A screw cap closes the drain at the bottom of a drone's spray tank, and something between them must keep it tight under about 0.4 m of liquid. 4,000 drones are made a year. The neck ends in a flat ring, 15 mm inside and 23 mm outside; the cap has a flat floor, is 25 mm wide inside, and its thread stands 1.2 mm inward from that, starts 2.6 mm from the floor and rises 3.5 mm a turn. It is opened by gloved hand after each day's work, and pesticide stands on it between times.

The pressure is only about 4 kPa, so a flat ring squeezed by hand is enough. What wears it out is pesticide and daily opening. I choose FKM for the first, and die-cut it from sheet.

The outside is 24.6 mm, which leaves 0.2 mm all round in the cap and stays centred. The thread narrows the way in to about 22.6 mm, so the ring is bent to pass it; it then lies between thread and floor, and comes away with the cap. The inside matches the neck's 15 mm bore, so the whole 4 mm face of the neck seals and no lip hangs into the bore.

It is 2 mm thick, to be squeezed to 1.6 mm. With a pitch of 3.5 mm, those 0.4 mm take about a ninth of a turn after first contact: a short twist, yet enough to take up an uneven neck. It must not be a hard one. Over the neck's 239 mm², common FKM sheet of 75 Shore A (about 7 MPa) needs at least 0.2 × 7 × 239 = 330 N, or some 2 N m with the friction of thread and face: much for a glove on a 30 mm cap. So I order 60 Shore A, about 3.6 MPa, which halves that. A hand that stops at half the squeeze still presses with 0.1 × 3.6 = 0.36 MPa, ninety times the liquid's pressure. Thinner sheet would leave less travel between loose and tight.

CAD program (CadQuery, mm):

```python
"""Drain gasket."""

import cadquery as cq

DRAIN_D = 25
DRAIN_BORE = 15
GASKET_T = 2
DRAIN_GASKET = (DRAIN_D - 0.4, DRAIN_BORE, GASKET_T)


def ring(outer, inner, height, z=0):
    return (
        cq.Workplane("XY", origin=(0, 0, z))
        .circle(outer / 2)
        .circle(inner / 2)
        .extrude(height)
    )


result = ring(*DRAIN_GASKET)
```
